Above a laboratory fridge's door, a front panel hides the electronics and carries the controls, 2,000 a year. From the centre line, up from its underside and back from its face, it covers a cabinet 697 wide whose front is 83 back and whose top flange is 284.2 up; M4 threads lie at x ±270, in that flange 93 back and in the cabinet's front 7 below the underside, and the top cover starts 104 back. It takes a central 87.6 square display spigot 72 up, a 19 mm lock with flats 16 apart at x -288, 21 up, whose tongue, 20 x 3 and reaching 45 from the lock's axis, swings from sideways down into the door, 20.2 back, a central 8 mm door switch 40 back and an M4 earth stud; it must let out a buzzer's sound and pass a hinge bracket 34 wide on the cabinet's front at x 328.5, with lock and hinge able to change sides.

This is a box open at the back, 285 high and 83 deep, folded from 0.8 DC01. Its corners are welded shut and then powder coated, which covers the welds.

The top flange runs on to 103, so it lies on the cabinet's flange for two screws and stops 1 short of the cover. The underside ends in a lip turned 13 down, flat on the cabinet's front, for the other two.

The lock's tongue passes a slot of 58 x 4.4 in the underside. The length lets it swing down. The width leaves only 0.7 on each side, so when someone pulls the locked door, the tongue bears on the slot's edge and does not just bend from the lock.

Notches 38.2 wide pass the hinge bracket with 2.1 on each side. Notch, tongue slot and lock hole are all repeated on the other side for a door hung there. Two groups of eight slots in the underside let out the sound, where drips cannot enter.

The door switch's hole is cut at 8.3, which a powder coat of some 0.08 narrows to about 8.14, so the switch has about 0.14 of play. A hole of 8.0, the size of the switch itself, would end at about 7.84, and the switch would jam.

The model, in build123d:

```python
"""Fascia. It is built about the middle of its face, 142.5 above its underside: x to the right as seen from the front, y up, z forward.
Constants such as FRONT and Z_FASCIA are places in the whole refrigerator, where y runs to the back and z up from the floor."""

from build123d import *

W, D, H = 697, 867, 2135
X, FRONT, BACK = W / 2, -D / 2, D / 2
FACE = FRONT + 83  # the cabinet's front, on which the gasket seals
Z_DECK = 1852
T = 0.8
FLANGE = 40
LAP = 20
SEAM, RELIEF = 0.2, 2.8  # at the welded corners of fascia and door
VENT_W, VENT_L, VENT_PITCH = 8, 60, 14
CLEAR = 4.8
Z_FASCIA = 1850
DISPLAY_CUT = 88
Z_DISPLAY = 1922
LOCK_X, Z_LOCK = -288, 1871
SOUND_X, SOUND_SLOTS, SOUND_L = 80, 8, 40  # in the underside, for the buzzer and the board's heat
TONGUE_T = 3
TONGUE_IN = 20.2
TONGUE_Y = FRONT + TONGUE_IN + TONGUE_T / 2
HINGE_X = X - FLANGE / 2
BRACKET_W = 34
TO_FRONT = (90, 0, 0)
DOWN = (0, 180, 0)
HIGH = (Align.CENTER, Align.CENTER, Align.MAX)
FASCIA = Location((0, FRONT, (Z_FASCIA + H) / 2), TO_FRONT)
LOCK, BLANK = (Location((s * LOCK_X, FRONT, Z_LOCK), (90, 0, -90)) for s in (1, -1))
BEZEL = Location((0, FRONT, Z_DISPLAY), TO_FRONT)
DOOR_SWITCH = Location((0, FRONT + 40, Z_FASCIA), DOWN)
FASCIA_SCREWS = [Pos(x, FACE + 10, H) for x in (-270, 270)] + [Location((x, FACE - T, Z_FASCIA - 7), TO_FRONT) for x in (-270, 270)]
EARTHS = {"Deck-1": [Pos(-300, 385, Z_DECK), Pos(-300, 330, Z_DECK)],  # the earth studs of all panels; only the fascia's own pierces this part
          "Left side-1": [Location((FLANGE / 2 - X, FACE + T, 1990), (-90, 0, -90))], "Header-1": [Location((-220, FACE, 1980), TO_FRONT)],
          "Fascia-1": [Pos(-200, FRONT + 45, Z_FASCIA + T)], "Back-1": [Location((270, BACK - 2 * T, 1950), TO_FRONT)],
          "Right side-1": [Location((X - FLANGE / 2, FACE + T, 2030), (-90, 0, -90))], "Top cover-1": [Location((300, 250, H - T), DOWN)]}
EARTH_SEATS = sum(EARTHS.values(), [])


def fold(plane, section, length, t, r):
    """Sheet folded along a middle line with inside radius r, reaching equally to both sides of the plane."""
    with BuildPart() as p:
        with BuildSketch(plane):
            with BuildLine():
                FilletPolyline(*section, radius=r + t / 2)
            trace(line_width=t)
        extrude(amount=length / 2, both=True)
    return p.part


def panel(w, h, t, right=0, top=0, left=0, bottom=0, r=None):
    """A folded panel by its outside sizes. A flange is a depth, or (depth, lip turned inward, set-back of its ends)."""
    flanges, radii = [f if isinstance(f, tuple) else (f, 0, 0) for f in (right, top, left, bottom)], (r or t, t) * 2
    edge = [(w, h)[k % 2] / 2 - (radii[k] + t if f[0] else 0) for k, f in enumerate(flanges)]
    with BuildPart() as p:
        with Locations(((edge[0] - edge[2]) / 2, (edge[1] - edge[3]) / 2)):
            Box(edge[0] + edge[2], edge[1] + edge[3], t, align=HIGH)
        for k, (depth, lip, back) in enumerate(flanges):
            if depth:
                out = edge[k] + radii[k] + t / 2
                leg = [(out, t / 2 - depth), (out + t / 2 - lip, t / 2 - depth)] if lip else [(out, -depth)]
                a, b = (edge[j] - (back or t * bool(flanges[j][0])) for j in (k - 1, (k + 1) % 4))  # corner reliefs
                add(Rot(0, 0, 90 * k) * fold(Plane.XZ.offset((a - b) / 2), [(edge[k] - 1, -t / 2), (out, -t / 2), *leg], a + b, t, radii[k]))
    return p.part


def wings(w, h, r, *depths):
    """A panel's top and bottom flanges reach out to its side flanges, which shuts its corners but for a seam."""
    with BuildPart() as p:
        for s, depth in zip((1, -1), depths):
            with BuildSketch(Plane.XZ.offset(-s * (h - T) / 2)), Locations((0, -RELIEF)):
                RectangleRounded(w - 2 * (T + SEAM), depth - RELIEF, 0.7 * r, align=(Align.CENTER, Align.MAX))
            extrude(amount=T / 2, both=True)
    return p.part


def pierce(place, seats, d, depth=20):
    """Holes on the axes of the seats, in the piece that is being built and that stands at place."""
    with Locations(*[place.inverse() * s for s in seats]):
        Cylinder(d / 2, 2 * depth, mode=Mode.SUBTRACT)


def window(place, seat, w, h, depth=4):
    with Locations(place.inverse() * seat):
        Box(w, h, 2 * depth, mode=Mode.SUBTRACT)


def vents(count, rows, length=VENT_L):
    with BuildPart() as p:
        with BuildSketch():
            with Locations(*[(0, y) for y in rows]), GridLocations(VENT_PITCH, 0, count, 1):
                SlotOverall(length, VENT_W, rotation=90)
        extrude(amount=2, both=True)
    return p.part


depth, high, r = FACE - FRONT, H - Z_FASCIA, 6
with BuildPart() as p:
    add(panel(W, high, T, (depth, 0, -2 * T), (depth + LAP, 0, 2), (depth, 0, -2 * T), (depth, -13, 2), r=r))
    add(wings(W, high, r, depth + LAP, depth - RELIEF))
    pierce(FASCIA, FASCIA_SCREWS, CLEAR, 3)
    pierce(FASCIA, EARTH_SEATS, CLEAR, 2)
    pierce(FASCIA, [DOOR_SWITCH], 8.3)  # passes the switch of 8 once powder coated
    window(FASCIA, BEZEL, DISPLAY_CUT, DISPLAY_CUT)
    for s in (-1, 1):
        window(FASCIA, Pos(s * (LOCK_X + 16), TONGUE_Y, Z_FASCIA), 58, TONGUE_T + 1.4)  # bears the tongue when the locked door is pulled
        window(FASCIA, Pos(s * HINGE_X, FACE, Z_FASCIA), BRACKET_W + 4.2, 20, 16)  # passes the upper hinge
        add(FASCIA.inverse() * Pos(s * SOUND_X, 0, Z_FASCIA) * vents(SOUND_SLOTS, [DOOR_SWITCH.position.Y], SOUND_L), mode=Mode.SUBTRACT)
    with BuildSketch(*[Plane(FASCIA.inverse() * q) for q in (LOCK, BLANK)]):
        Circle(9.6)
        Rectangle(20, 16.2, mode=Mode.INTERSECT)
    extrude(amount=-T, mode=Mode.SUBTRACT)

result = p.part
```
